This housing fixes slits, mirrors, grating and wavelength drive of a spectrophotometer in one dark box. Its datum is where the two slit axes cross, 20 mm above the underside: slits sit at x 71 and y 71, each with M3 screws 28 mm apart; mirrors centre on (0,-25.6) and (-25.6,0), turned 15 degrees, in 28 mm cells adjusted from behind by three M3 countersunk screws on a 19 mm circle. Bushes of 9 mm for the grating spindle (35,35) and knob shaft (-29,15) seat 51 and 55 mm above the underside, a 4 mm spring pin stands at (15,-30), and M4 pillars at (-51.5,-34), (-51.5,58) and (77.5,33) carry it, with a 1 mm plate between that shuts the underside. The knob's 4 mm stop pin, on an 18 mm radius, turns counter-clockwise seen from above, starting 115 degrees from +x; it ends 51 mm above the underside and strikes with 28 N after 268 degrees; 3,000 are needed yearly.

Everything that decides the wavelength hangs on this part, so bearings, slits and mirrors share one piece of metal. Die-cast A380 gives that shape at 3,000 a year with little machining: 3 mm walls, 1.5 degrees of draft, an open underside and black paint.

Both bearing seats rise from the same roof and are reamed in one jig, which holds their 67 mm spacing. The two slit walls are 4.5 mm thick, nine turns of M3 thread.

Behind each mirror a bay stands square to it, so the three adjusting screws enter straight and their countersinks centre the cell.

The stop posts are cast on. Each is 5.35 mm thick at its root and 9 mm tall; 28 N at the tip gives 28 x 9 / 15 = 17 MPa. Three ears, 6 mm thick, stand on the pillars without twisting the box.

CAD program (CadQuery, mm):

```python
"""Monochromator box, in the instrument's coordinates: the brief's datum lies at (115, 102, 65), the underside at z 45."""

from math import asin, atan2, cos, degrees, radians, sin, tan
import cadquery as cq


def slope(angle):
    return tan(radians(angle))


def polar(radius, angle):
    return cq.Vector(radius * cos(radians(angle)), radius * sin(radians(angle)), 0)


def heading(v):
    return degrees(atan2(v.y, v.x))


def turn(v, angle):
    return polar(v.Length, heading(v) + angle)


RIGHT, BACK, UP = cq.Vector(1, 0, 0), cq.Vector(0, 1, 0), cq.Vector(0, 0, 1)
M3_CLEAR = 3.4
WALL = 3
KNOB = cq.Vector(86, 117, 0)
BEAM_Y, BEAM_Z, LAMP_X = 102, 65, 115
FOCAL, GRATING_GAP, HALF_ANGLE, GROOVE_NM = 100, 70, 15, 1e6 / 1200
NM_LOW, NM_HIGH, NM_SET, DIAL_PER_NM = 350, 1020, 550, 0.4
SLIT_SCREWS = 28
CROSS = cq.Vector(LAMP_X, BEAM_Y, 0)
SPAN = polar(GRATING_GAP, 2 * HALF_ANGLE)
PIVOT = CROSS + cq.Vector(SPAN.y, SPAN.y, 0)
MIRROR_BACK = SPAN.x - SPAN.y
SLIT_OUT = FOCAL * cos(radians(HALF_ANGLE)) - MIRROR_BACK  # a tilted mirror focuses short
MIRRORS = [
    cq.Location(CROSS - BACK * MIRROR_BACK, UP, 90 - HALF_ANGLE),
    cq.Location(CROSS - RIGHT * MIRROR_BACK, UP, HALF_ANGLE),
]
BOX_IN, BOX_Z, BOX_TOP, BOX_DRAFT = 45, 45, 91, 1.5
BOX_SIDE = BOX_IN + SLIT_OUT + 2 * (BEAM_Z - BOX_Z) * slope(BOX_DRAFT)
BOX_AT = CROSS + cq.Vector(1, 1, 0) * ((SLIT_OUT - BOX_IN) / 2)
EARS = [BOX_AT + cq.Vector(s * (BOX_SIDE / 2 + 6), y, 0) for s, y in ((-1, -47), (-1, 45), (1, 20))]
EAR_T, PORT_D, BAY_OUT, BAY_W, BAY_TOP, SINK_D = 6, 8, 27, 39, 85, 6.72
SLITS = [
    cq.Location(CROSS, UP, a)
    * cq.Location(cq.Plane((SLIT_OUT, 0, BEAM_Z), BACK, (1, 0, slope(BOX_DRAFT))))
    for a in (90, 0)
]
BUSH_D = 9
BUSH_L = 15
BUSH_COLLAR = 3
CAM_Z = 103
CAM_T = 3
HUB_PCD = 19
PIVOT_Z = 99
ARM_L = 55
ARM_START = 22
PIN_D = 4
PIN_L = 10
STOP_R = 18
POST_D = 5
ANCHOR = cq.Vector(130, 72, 0)
HUB_HOLES = [polar(HUB_PCD / 2, a) for a in (60, 180, 300)]


def grating_angle(nm):
    return degrees(asin(nm / (2 * GROOVE_NM * cos(radians(HALF_ANGLE)))))


def arm_angle(nm):
    return heading(KNOB - PIVOT) - ARM_START - grating_angle(nm) + grating_angle(NM_LOW)


def knob_angle(nm):
    return (nm - NM_SET) * DIAL_PER_NM


def cam_point(nm):
    """Where the follower touches the cam at this wavelength: the dial is linear."""
    before, centre, after = (
        turn(PIVOT - KNOB + polar(ARM_L, arm_angle(n)), -knob_angle(n)) for n in (nm - 1, nm, nm + 1)
    )
    return centre + turn((after - before).normalized(), -90) * (PIN_D / 2)


CAM_NM = range(NM_LOW - 25, NM_HIGH + 26, 20)
STOP_ANGLE = heading(cam_point(CAM_NM[0]).normalized() + cam_point(CAM_NM[-1]).normalized())
STOP_LEAD = 2 * degrees(asin((PIN_D + POST_D) / 4 / STOP_R))
POSTS = [
    KNOB + polar(STOP_R, STOP_ANGLE + knob_angle(nm) + s * STOP_LEAD)
    for nm, s in ((NM_LOW, -1), (NM_HIGH, 1))
]
# of three, the upper sets tilt, the lower two yaw, all together focus
TILT_SCREWS = [
    p
    * cq.Location(
        cq.Plane((-BAY_OUT - h.x * slope(BOX_DRAFT), h.y, BEAM_Z - h.x), BACK, (-1, 0, 0))
    )
    for p in MIRRORS
    for h in HUB_HOLES
]


def block(x, y, length, width, z0, z1, draft, radius):
    """A block of this size at z0 that narrows by draft toward z1."""
    profile = cq.Sketch().rect(length, width).vertices().fillet(radius)
    return cq.Workplane("XY", origin=(x, y, z0)).placeSketch(profile).extrude(z1 - z0, taper=draft)


def peg(d, z0, z1, draft=0.0):
    """A round peg on the z axis, d across at z0, that narrows by draft toward z1."""
    return (
        cq.Workplane("XZ")
        .polyline([(0, z0), (d / 2, z0), (d / 2 - abs(z1 - z0) * slope(draft), z1), (0, z1)])
        .close()
        .revolve(360, (0, 0, 0), (0, 1, 0))
    )


BEARINGS = [(KNOB, CAM_Z), (PIVOT, PIVOT_Z)]
ANCHOR_BOSS = 5


def bay(inset, top):
    """A bay of the box behind a mirror, its wall square to that mirror."""
    depth = BAY_OUT + (BEAM_Z - BOX_Z) * slope(BOX_DRAFT) - inset
    return block(-depth / 2, 0, depth, BAY_W - 2 * inset, BOX_Z, top, BOX_DRAFT, 5.5 - inset)


roof = BOX_TOP - WALL
body = (
    block(BOX_AT.x, BOX_AT.y, BOX_SIDE, BOX_SIDE, BOX_Z, BOX_TOP, BOX_DRAFT, 7)
    .faces(">Z")
    .edges()
    .fillet(4)
)
for ear in EARS:
    body = body.union(block(ear.x, ear.y, 18, 14, BOX_Z, BOX_Z + EAR_T, 3, 2))
for mirror in MIRRORS:
    body = body.union(bay(0, BAY_TOP).val().moved(mirror))
for mirror in MIRRORS:
    body = body.cut(bay(WALL, BAY_TOP - WALL).val().moved(mirror))

# the slit walls are thicker, for their threads
room_side = BOX_SIDE - 2 * WALL - 1.5
room = (
    block(BOX_AT.x - 0.75, BOX_AT.y - 0.75, room_side, room_side, BOX_Z, roof, BOX_DRAFT, 3)
    .faces(">Z")
    .edges()
    .fillet(1.5)
)
body = body.cut(room)

for centre, top in BEARINGS:
    body = body.union(peg(16, roof, top - BUSH_COLLAR, 2).translate(centre))
    if top - BUSH_L < roof:
        body = body.union(peg(16, roof, top - BUSH_L + 0.5, 5).translate(centre))
    body = body.cut(peg(BUSH_D, BEAM_Z, top).translate(centre))

# end stops of the knob
post_d = POST_D + 2 * (CAM_Z + CAM_T - PIN_L - BOX_TOP) * slope(2)
for post in POSTS:
    body = body.union(peg(post_d, BOX_TOP, CAM_Z - 3, 2).translate(post))

body = body.union(peg(9, BOX_TOP, BOX_TOP + ANCHOR_BOSS, 3).translate(ANCHOR))
body = body.cut(peg(PIN_D, roof, CAM_Z).translate(ANCHOR))

# the sunk heads centre the mounts
for screw in TILT_SCREWS:
    body = body.cut(peg(M3_CLEAR, 0, -WALL - 1).val().moved(screw))
    body = body.cut(peg(SINK_D + 1, 0.5, -2, 45).val().moved(screw))

for ear in EARS:
    body = body.cut(peg(4, BOX_Z, BOX_Z + EAR_T).translate(ear))

for slit in SLITS:
    plane = cq.Plane(slit)
    body = body.cut(cq.Workplane(plane).circle(PORT_D / 2).extrude(6, both=True))
    body = body.cut(cq.Workplane(plane).rarray(SLIT_SCREWS, 1, 2, 1).circle(1.5).extrude(6, both=True))

result = body
```
